Close one end of a vacuum gripper's extruded body and bring its air connections out. Coordinates: x from the centreline, y up from the underside.

- Body: 130 x 49.7 mm. Chamber 108.6 mm wide, y = 8.2 (ridge tops) to 39.5.
- Tapped M5 holes, 14 mm deep: x = ±59.5, y = 7.5 and 37.5. Screws are M5 x 25.
- Air channels, 4 mm: x = ±47, y = 4.7. One serves an R1/8 vacuum gauge, the other a G1/8 release port.
- G1/8 and G1/4 ports into the chamber, with sealing washers up to 17 mm across.
- Top slots at x = ±45, 21.6 mm wide and 7.7 mm deep, continue through the cover. Nuts can also enter them at the body's other end.
- EPDM gasket, 2 mm, to be squeezed by a quarter. It ends at x = ±57.4, with tabs to ±63 at y = 13.3 to 31.7. Its window is 107.6 x 30.3 mm from y = 8.7, and the cover must carry it.
- Vacuum -0.8 bar. Depth up to 25 mm. 400 a year.

With crossing drillings and only 400 a year, I mill the cover from 6061-T6 bar and coat it.

Strips 1.5 mm high at both sides bear on the body and set the gasket's squeeze; they are cut away where its tabs lie. Two pilots, 10 mm wide and 4 mm high, carry the gasket by its window and enter the chamber with 0.5 mm of play. Screw holes of 5.8 mm allow for the extrusion's tolerance. Heads sit 13.5 mm out, so 25 - 13.5 - 1.5 = 10 mm of thread engages.

The cover is 18.5 mm thick in the middle. Ports lie 8.5 mm from the inner face, where a 17 mm washer just fits. Notches continue the top slots, and their floors hold the gauge and release ports. Once the gauge is fitted, nuts for its slot enter at the other end. From each, a 5 mm hole runs down to a short 4 mm hole that meets the body's channel.

A pocket of 78 x 25 x 14.5 mm between those holes saves about 75 g. The face is bulged, with three slanted grooves.

The part in build123d (millimetres):

```python
"""Function cover."""

import math
from build123d import *

WIDTH = 130
HEIGHT = 49.7
WALL = 2.5  # roof and slot floors
FLANK_FROM, TOP_WIDTH, TOP_EDGE_R = 32, 118, 1.5
SLOT_Y = 45
SLOT_WIDTH = 21.6
SLOT_DEPTH = 7.7
SIDE_SLOT_Z = 22.5
CHAMBER_WIDTH = 108.6
RIDGE_Z = 8.2
CHANNEL_Y, CHANNEL_Z, CHANNEL_D = 47, 4.7, 4  # release air on one side, the gauge's line on the other
SCREW_Y, SCREW_Z = 59.5, (7.5, 37.5)
SHOULDER_Z = HEIGHT - SLOT_DEPTH - WALL
G18, G14 = (9.728, 0.907, 8.8), (13.157, 1.337, 11.8)  # G1/8 and G1/4 to ISO 228
M5_COARSE = 5.8
DRILL_POINT = 140
GASKET_GAP = 1.5
STOP_X, GASKET_ROOM = 58.2, 0.8  # a strip at each side bears on the profile and sets that gap
TAB_X, TAB_H, TAB_R = 63, 18.4, 1.2  # the gasket's tabs close slots in the body's sides and key it in the strips
COVER_T, COVER_BULGE, COVER_CHAMFER = 18.5, 3, 1
HEAD_SEAT, HEAD_ROOM = 13.5, 10.5
GROOVE_X, GROOVE_Y, GROOVE_PITCH, GROOVE_LEAN = -30, 4, 6, 17
GROOVE_LENGTHS, GROOVE_WIDTH, GROOVE_FLOOR = (36, 29, 22), 2, 16.8
PORT_X, PORT_Z = 13, 8.5
PORT_DEPTH, PORT_THREAD, PORT_LEAD = 16, 10.5, 0.3
PILOT_WIDTH, PILOT_H, PILOT_PLAY, PILOT_R, PILOT_LEAD = 10, 4, 0.5, 3, 0.8  # two pilots carry the gasket and enter a chamber that is up to 1 small
POCKET_WIDTH, POCKET_Y, POCKET_R = 78, 5, 6
FUNCTION_POCKET = (25, 14.5)
CROSS_HOLE_Y, CROSS_HOLE_D = 35.5, 5  # from each upper port into the chamber
NOTCH_Y = HEIGHT - SLOT_DEPTH
CHANNEL_DEPTH = PORT_Z + CHANNEL_D / 2
BASE = (Align.CENTER, Align.MIN)
DOWN = (Align.CENTER, Align.CENTER, Align.MAX)
SIDES = (-1, 1)
COVER_SCREWS = [(side * SCREW_Y, z) for side in SIDES for z in SCREW_Z]
CHANNELS = [(side * CHANNEL_Y, CHANNEL_Z) for side in SIDES]
TOP_PORTS = [(-PORT_X, HEIGHT, G18), (PORT_X, HEIGHT, G14)]
NOTCH_PORTS = [(side * SLOT_Y, NOTCH_Y, G18) for side in SIDES]


def point(d):
    """The length of a drill's point."""
    return d / 2 / math.tan(math.radians(DRILL_POINT / 2))


def drilling(d, depth, thread=0, thread_depth=0, lead=0):
    """A blind hole down from z = 0 that ends in the drill's point, with its thread and countersink."""
    with BuildPart(mode=Mode.PRIVATE) as hole:
        with BuildSketch(Plane.XZ):
            Polygon((0, 0), (0, -depth - point(d)), (d / 2, -depth), (d / 2, 0), align=None)
        revolve(axis=Axis.Z)
        if thread:
            Cylinder(thread / 2, thread_depth, align=DOWN)
        if lead:
            Cone(thread / 2, thread / 2 + lead, lead, align=DOWN)
    return hole.part


def body_outline():
    """The outline that the cover shares with the body."""
    with BuildSketch(mode=Mode.PRIVATE) as outline:
        with BuildLine():
            Polyline((0, 0), (WIDTH / 2, 0), (WIDTH / 2, FLANK_FROM))
            TangentArc((WIDTH / 2, FLANK_FROM), (TOP_WIDTH / 2, HEIGHT), tangent=(0, 1))
            Line((TOP_WIDTH / 2, HEIGHT), (0, HEIGHT))
            mirror(about=Plane.YZ)
        make_face()
        fillet([v for v in outline.vertices().group_by(Axis.Y)[-1] if abs(v.X) > SLOT_Y], TOP_EDGE_R)
    return outline.sketch


def cover_outline():
    """The body's outline, notched so that slot nuts slide in."""
    outline = body_outline()
    with BuildSketch(mode=Mode.PRIVATE) as notched:
        add(outline)
        with Locations([(side * SLOT_Y, NOTCH_Y) for side in SIDES]):
            Rectangle(SLOT_WIDTH, SLOT_DEPTH, align=BASE, mode=Mode.SUBTRACT)
    return notched.sketch


def pilot_outlines():
    with BuildSketch(mode=Mode.PRIVATE) as pilots:
        with Locations([(side * ((CHAMBER_WIDTH - PILOT_WIDTH) / 2 - PILOT_PLAY), RIDGE_Z + PILOT_PLAY) for side in SIDES]):
            RectangleRounded(PILOT_WIDTH, SHOULDER_Z - RIDGE_Z - 2 * PILOT_PLAY, PILOT_R, align=BASE)
    return pilots.sketch


def gasket_tabs(room=0):
    with BuildSketch(mode=Mode.PRIVATE) as tabs:
        with Locations((0, SIDE_SLOT_Z)):
            RectangleRounded(2 * (TAB_X + room), TAB_H + 2 * room, TAB_R + room)
    return tabs.sketch


def grooves():
    """Foot and head of the three slanted grooves in a cover's face."""
    lean = math.radians(GROOVE_LEAN)
    feet = [(GROOVE_X + k * GROOVE_PITCH, GROOVE_Y) for k in range(len(GROOVE_LENGTHS))]
    return [((x, y), (x + length * math.sin(lean), y + length * math.cos(lean))) for (x, y), length in zip(feet, GROOVE_LENGTHS)]


def port(x, y):
    """The mouth of a port in a cover's top, its z pointing out."""
    return Pos(x, y, PORT_Z) * Rot(X=-90)


def cover(pocket, ports):
    """The cover with its pocket and ports, before the holes to the air channels."""
    outline, pilots, bays = cover_outline(), pilot_outlines(), gasket_tabs(GASKET_ROOM)
    holes = [port(x, y) * drilling(thread[2], PORT_DEPTH, thread[0], PORT_THREAD, PORT_LEAD) for x, y, thread in ports]
    holes += [Pos(side * PORT_X, CROSS_HOLE_Y) * Rot(X=180) * drilling(CROSS_HOLE_D, PORT_Z) for side in SIDES]
    with BuildPart() as part:
        extrude(outline, COVER_T + COVER_BULGE, dir=(0, 0, 1))
        with BuildSketch(Plane.XZ):  # bulged face
            with BuildLine():
                arc = ThreePointArc((-WIDTH / 2, COVER_T - COVER_BULGE), (0, COVER_T), (WIDTH / 2, COVER_T - COVER_BULGE))
                Polyline(arc @ 1, (WIDTH, 2 * COVER_T), (-WIDTH, 2 * COVER_T), arc @ 0)
            make_face()
            with Locations([(side * WIDTH / 2, COVER_T - COVER_BULGE + COVER_CHAMFER) for side in SIDES]):  # chamfered at both sides
                RegularPolygon(2 * COVER_CHAMFER, 4)
        extrude(amount=-HEIGHT, mode=Mode.SUBTRACT)
        with BuildSketch():  # stop strips
            add(outline)
            Rectangle(2 * STOP_X, 3 * HEIGHT, mode=Mode.SUBTRACT)
            add(bays, mode=Mode.SUBTRACT)
        extrude(amount=GASKET_GAP, dir=(0, 0, -1))
        extrude(pilots, PILOT_H, dir=(0, 0, -1))
        chamfer(part.edges().group_by(Axis.Z)[0], PILOT_LEAD)
        with BuildSketch():
            with Locations((0, POCKET_Y)):
                RectangleRounded(POCKET_WIDTH, pocket[0], POCKET_R, align=BASE)
        extrude(amount=pocket[1], mode=Mode.SUBTRACT)
        with BuildSketch(Plane.XY.offset(HEAD_SEAT)):  # screw heads' recesses, open to the side
            with Locations([(x + math.copysign(HEAD_ROOM / 2, x), y) for x, y in COVER_SCREWS]):
                SlotCenterToCenter(HEAD_ROOM, HEAD_ROOM)
        extrude(amount=COVER_T, mode=Mode.SUBTRACT)
        with Locations(COVER_SCREWS):
            Hole(M5_COARSE / 2)
        with BuildSketch(Plane.XY.offset(GROOVE_FLOOR)):
            for foot, head in grooves():
                SlotCenterPoint((Vector(foot) + Vector(head)) / 2, head, GROOVE_WIDTH)
        extrude(amount=COVER_T, mode=Mode.SUBTRACT)
        for hole in holes:
            add(hole, mode=Mode.SUBTRACT)
    return part.part


blank = cover(FUNCTION_POCKET, TOP_PORTS + NOTCH_PORTS)
down, across = drilling(CROSS_HOLE_D, NOTCH_Y - CHANNEL_Z + CHANNEL_D / 2), drilling(CHANNEL_D, CHANNEL_DEPTH)
with BuildPart() as part:
    add(blank)
    with Locations([port(x, y) for x, y, _ in NOTCH_PORTS]):  # gauge and release air to the floor channels
        add(down, mode=Mode.SUBTRACT)
    with Locations([Pos(x, y) * Rot(X=180) for x, y in CHANNELS]):
        add(across, mode=Mode.SUBTRACT)

result = part.part
```
